Design the panel across the top of a vacuum coater's back, where the services enter. The cabinet is 1,032 mm wide and its top is at 1,055 mm. Positions are (across from the middle, positive to the left seen from behind; height above floor), in mm.

- M20 fittings: (0, 984), (0, 912), (97, 986)
- M16 gas inlet with a flat on top, 7 from its axis: (244, 949)
- Grommet for a 54 hole: (-454, 965)
- Rating plate: (420, 947), four 2 mm rivets at ±33.5, ±40
- Two spare 17 holes: (-379, 986), (-379, 913)
- M6 earth stud, a part of its own, welded on the inner face: (320, 900)

M6 screws come out through the cabinet's uprights at ±499.5, heights 865 and 1,000. Worktop and desk are held down by M5 screws at -493, -443, 325 and 455, 16 mm behind the uprights. The worktop's edge is 37 mm behind them; stay inside it. Nothing may hang below 800 mm. Hoses get tugged. 30 a year.

Hoses pull on the face and the worktop pulls on the top edge, so a flat sheet would flex. I make a tray of 1.5 mm DC01, 1,032 x 207 mm and 36 mm deep, which stays 1 mm inside the worktop's edge.

The two short sides return inward by 30 mm. These lips lie flat on the uprights and have holes for pressed-in M6 nuts, so the screws can come from inside the cabinet. The top fold is the ledge for worktop and desk, with four holes for M5 nuts.

All holes are laser-cut in the flat, at the positions asked for. The three M20 fittings get 20.5 mm. The gas inlet gets a D-shaped hole, whose flat stops it turning while its nut is tightened. The returned lips need a gooseneck punch, but no special tool, which suits 30 a year. The tray is powder-coated, with the earth point masked.

The part in FreeCAD (millimetres):

```python
"""Service panel. Origin in the middle of its outer face, 951.5 above the floor; x to the left seen from behind, y up, z into the cabinet."""

import FreeCAD as App
import Part
from FreeCAD import Vector

X, Z = Vector(1, 0, 0), Vector(0, 0, 1)
BOTH = (-1, 1)
SHEET, CORNER_GAP = 1.5, 0.4
HALF_X, HALF_Y = 413, 516  # over the end skins
FRAME_Z1 = 1055
STILE_D = 30
STILE_Y = HALF_Y - SHEET - STILE_D / 2
FASCIA_D, FASCIA_Z0, FASCIA_LIP = 36, 848, 30
FASCIA_X, FASCIA_H = HALF_X + FASCIA_D, FRAME_Z1 - FASCIA_Z0
FASCIA_ZC = FASCIA_Z0 + FASCIA_H / 2
FASCIA_SCREWS_Z = (865, 1000)
WATER_AT = [(0, 984), (0, 912)]
GAS_AT, SUPPLY_AT, GROMMET_AT = (244, 949), (97, 986), (-454, 965)
SPARE_HOLES, SPARE_D = [(-379, 986), (-379, 913)], 17
RATING_AT = (420, 947)
RATING_W = 75
RATING_H = 88
RIVET_HOLE = 2.1
RATING_RIVETS = [(i * (RATING_W / 2 - 4), j * (RATING_H / 2 - 4)) for i in BOTH for j in BOTH]
GROMMET_HOLE, GAS_FLAT = 54, 7
UNION_M = 20
GAS_M = 16
LEDGE_X = 429
CORNER_SCREWS = [(-LEDGE_X, -493), (-LEDGE_X, -443)]
DESK_Y = 390
DESK_SCREWS = [(i * LEDGE_X, DESK_Y + j * 65) for i in BOTH for j in BOTH]


def outline(points, radii):
    """Face in XY with square corners, each rounded to its radius (0 leaves it sharp)."""
    corners = []
    for k, (p, r) in enumerate(zip(points, radii)):
        u = (points[k - 1] - p).normalize()
        v = (points[(k + 1) % len(points)] - p).normalize()
        corners.append((p + u * r, p + (u + v) * (r * (1 - 0.5 ** 0.5)), p + v * r))
    edges = []
    for k, (start, middle, end) in enumerate(corners):
        edges.append(Part.LineSegment(corners[k - 1][2], start).toShape())
        if radii[k]:
            edges.append(Part.Arc(start, middle, end).toShape())
    return Part.Face(Part.Wire(edges))


def bent(points, t, r=None):
    """Section of a sheet that lies to the left of the line through points, with inside radius r (one thickness)."""
    r, line = r or t, [Vector(x, y, 0) for x, y in points]
    ways = [(b - a).normalize() for a, b in zip(line, line[1:])]
    lefts = [Z.cross(w) for w in ways]
    other = [p + (a + b) * (t / (1 + a.dot(b))) for p, a, b in zip(line, lefts[:1] + lefts, lefts + lefts[-1:])]
    bends = len(line) - 2  # all of them turn left
    return outline(line + other[::-1], [0] + [r + t] * bends + [0, 0] + [r] * bends + [0])


def block(xs, ys, zs):
    """A box; each size is (from, to), or a width about 0."""
    (x0, x1), (y0, y1), (z0, z1) = (sorted(s) if isinstance(s, tuple) else (-s / 2, s / 2) for s in (xs, ys, zs))
    return Part.makeBox(x1 - x0, y1 - y0, z1 - z0, Vector(x0, y0, z0))


def drill(shape, d, depth, places, way=Z):
    return shape.cut([Part.makeCylinder(d / 2, depth, Vector(*p), way) for p in places])


def tray(length, width, depth, lip=0, t=SHEET):
    """A sheet with its face on z = 0 and four sides folded up; lip returns the two short sides inward."""
    a, b = length / 2, width / 2
    ends = [(-a, depth), (-a, 0), (a, 0), (a, depth)]
    section = bent([(lip - a, depth), *ends, (a - lip, depth)] if lip else ends, t)
    long_way = section.extrude(Z * (2 * (b - 2 * t)))
    long_way.Placement = App.Placement(Vector(0, b - 2 * t, 0), App.Rotation(X, 90))
    section = bent([(-b, depth), (-b, 0), (b, 0), (b, depth)], t)
    cross_way = section.extrude(Z * (2 * (a - 2 * t)))
    cross_way.Placement = App.Placement(Vector(2 * t - a, 0, 0), App.Rotation(Vector(1, 1, 1), 120))
    sides = []
    for s in BOTH:  # the sides run on to close the corners
        sides.append(block(length, (s * b, s * (b - t)), (2 * t, depth)))
        sides.append(block((s * a, s * (a - t)), width - 2 * t - 2 * CORNER_GAP, (2 * t, depth - 2 * t * bool(lip))))
    return long_way.multiFuse([cross_way] + sides).removeSplitter()


CLINCH = {4: (5.4, 7.9, 2), 5: (6.4, 8.7, 2), 6: (8.7, 11, 4)}  # shank, body, height


def fascia(side):
    """Tray with its face on z = 0 and y up; side is 1 at the front, -1 at the rear."""
    shape = tray(2 * HALF_Y, FASCIA_H, FASCIA_D, FASCIA_LIP)
    screws = [(i * STILE_Y, z - FASCIA_ZC, FASCIA_D) for i in BOTH for z in FASCIA_SCREWS_Z]
    shape = drill(shape, CLINCH[6][0], SHEET, screws, Vector(0, 0, -1))
    ledge = [(-side * y, FASCIA_H / 2, FASCIA_X - LEDGE_X) for x, y in CORNER_SCREWS + DESK_SCREWS if x * side > 0]
    return drill(shape, CLINCH[5][0], SHEET, ledge, Vector(0, -1, 0))


rivets = [(RATING_AT[0] + u, RATING_AT[1] + v) for u, v in RATING_RIVETS]
part = fascia(-1)
for d, places in ((UNION_M + 0.5, [*WATER_AT, SUPPLY_AT]), (GAS_M + 0.3, [GAS_AT]), (SPARE_D, SPARE_HOLES), (GROMMET_HOLE, [GROMMET_AT]), (RIVET_HOLE, rivets)):
    part = drill(part, d, SHEET, [(y, z - FASCIA_ZC, 0) for y, z in places])
flat_y = GAS_AT[1] - FASCIA_ZC + GAS_FLAT + 0.15
flat = Part.makeBox(GAS_M, 4, SHEET, Vector(GAS_AT[0] - GAS_M / 2, flat_y, 0))  # the gas inlet's hole is a D

result = part.fuse(flat).removeSplitter()
Part.show(result)
```
